Servo, camera and microphones in a robot's head are plugged in and serviced from behind, through an opening that this cover closes.
- Datum: the middle of the nodding axis, which runs through the ears.
- The fixed face shell ends 0.5 mm ahead of the axis; the cover continues its egg-shaped outline to 164 mm behind the axis and 146 mm above it.
- Flat ear rings stand 153 mm to each side. The floor plate's top is 67 mm below.
- M3 threads wait behind the cover at x ±22, 48 mm below and 157 behind, and at x ±60, 135 mm above and 23.5 behind. They stand square to the surface.
- It comes off straight backward, without touching the ears.
- Visible, painted white, 100 a year.

This is a deep, smooth half shell that is widest at its open edge, so it can be vacuum-formed in one piece. At a hundred a year an injection mould would never pay. I take flame-retardant ABS with 2.5 mm of wall, routed to its outline and painted.

The cover has to be removable, so it gets air where a bonded shell would have none: 0.3 mm to each ear ring, 0.3 mm above the floor plate, and a 1 mm seam to the face. The seam also takes up what a formed edge wanders.

Four 3.4 mm holes match the threads. Two at the nape and two at the crown hold the shell at top and bottom, and the ears confine it at the sides. They are drilled square to the surface, so that the button heads lie flat on the paint.

CAD program (CadQuery, mm):

```python
"""Head back, drawn at its height on the robot: the middle of the nodding axis is at (0, 0, 1254), y points backward and z up."""

from math import asin, cos, pi, radians, sin
import cadquery as cq

THIN_WALL = 2.5
SEAM = 1
CROWN_SCREW = (60, 172)
PITCH_Z = 1254
VISOR_Z = 1187
HEAD_HALF, HEAD_FRONT, HEAD_BACK, HEAD_TOP, HEAD_BELOW = 163, 206, 164, 146, 190
EAR_X = 153
NAPE_Z = 1206
NAPE_X = 22
CLEAR = {3: 3.4, 4: 4.5, 5: 5.5, 6: 6.6, 8: 9}


def sink(body, places, d, depth, above=0):
    """Holes in a body, from each place inward."""
    for place in places:
        body = body.cut(cq.Workplane(place).workplane(offset=above).circle(d / 2).extrude(-(depth + above)))
    return body


def outward(surface, u, v, step=1e-3):
    """Unit normal of a surface that is given as a function of two parameters."""
    return (surface(u + step, v) - surface(u - step, v)).cross(surface(u, v + step) - surface(u, v - step)).normalized()


def hoop(points):
    return cq.Wire.assembleEdges([cq.Edge.makeSpline(points, periodic=True, parameters=list(range(len(points) + 1)))])


def slab(x=(-600, 600), y=(-600, 600), z=(-600, 1600)):
    """A box between these bounds; covers are trimmed to it."""
    return cq.Workplane(origin=(x[0], y[0], z[0])).box(x[1] - x[0], y[1] - y[0], z[1] - z[0], centered=False)


def ovoid(surface, inset, rings=19, count=32, tip=0.01):
    """A closed body through hoops of a surface (turn about its axis, latitude), `inset` under it; a hoop of radius `tip` closes each end."""
    under = lambda turn, lat: surface(turn, lat) - outward(surface, turn, lat) * inset
    turns = [2 * pi * i / count for i in range(count)]
    hoops = [[under(turn, pi * (k / (rings + 1) - 0.5)) for turn in turns] for k in range(1, rings + 1)]
    poles = [surface(0, end * pi / 2) for end in (-1, 1)]
    way = (poles[1] - poles[0]).normalized() * inset
    first, last = [
        [pole + cq.Vector(0, tip * sin(turn), -tip * cos(turn)) for turn in turns]
        for pole in (poles[0] + way, poles[1] - way)
    ]
    return cq.Workplane(obj=cq.Solid.makeLoft([hoop(points) for points in (first, *hoops, last)]))


def head_point(turn, lat):
    """The helmet, from ear to ear; turn 0 is straight down."""
    girth = cos(lat)
    egg = min(1, max(0, (cos(lat) - 0.3) / 0.7))
    egg = egg * (2 - egg) * egg * (2 - egg)  # round at the ears, egg-shaped between them
    deep = (HEAD_BACK + HEAD_FRONT) / 2 + (HEAD_BACK - HEAD_FRONT) / 2 * sin(turn)
    high = (HEAD_BELOW + HEAD_TOP) / 2 + (HEAD_BELOW - HEAD_TOP) / 2 * cos(turn)
    round_r = (HEAD_TOP + HEAD_BACK) / 2
    return cq.Vector(HEAD_HALF * sin(lat), girth * (round_r + (deep - round_r) * egg) * sin(turn), PITCH_Z - girth * (round_r + (high - round_r) * egg) * cos(turn))


def helmet(inset):
    return ovoid(head_point, inset)


def seat(surface, u, v):
    """A place on a sculpted surface, its z pointing out."""
    normal = outward(surface, u, v)
    return cq.Plane(surface(u, v), cq.Vector(0, 0, 1).cross(normal), normal)


def head_seat(x, z):
    lat, turn = asin(x / HEAD_HALF), pi / 2
    for _ in range(8):
        turn -= (head_point(turn, lat).z - z) / HEAD_BELOW
    return seat(head_point, turn, lat)


NAPE_SEATS = [head_seat(side * NAPE_X, NAPE_Z) for side in (1, -1)]
CROWN_SEATS = [seat(head_point, radians(CROWN_SCREW[1]), asin(side * CROWN_SCREW[0] / HEAD_HALF)) for side in (1, -1)]

reach = EAR_X - 0.3
shell = (
    helmet(0)
    .intersect(slab(x=(-reach, reach), y=(SEAM / 2, 600), z=(VISOR_Z + 0.3, 1600)))
    .cut(helmet(THIN_WALL))
)

result = sink(shell, NAPE_SEATS + CROWN_SEATS, CLEAR[3], 5, 2)
```
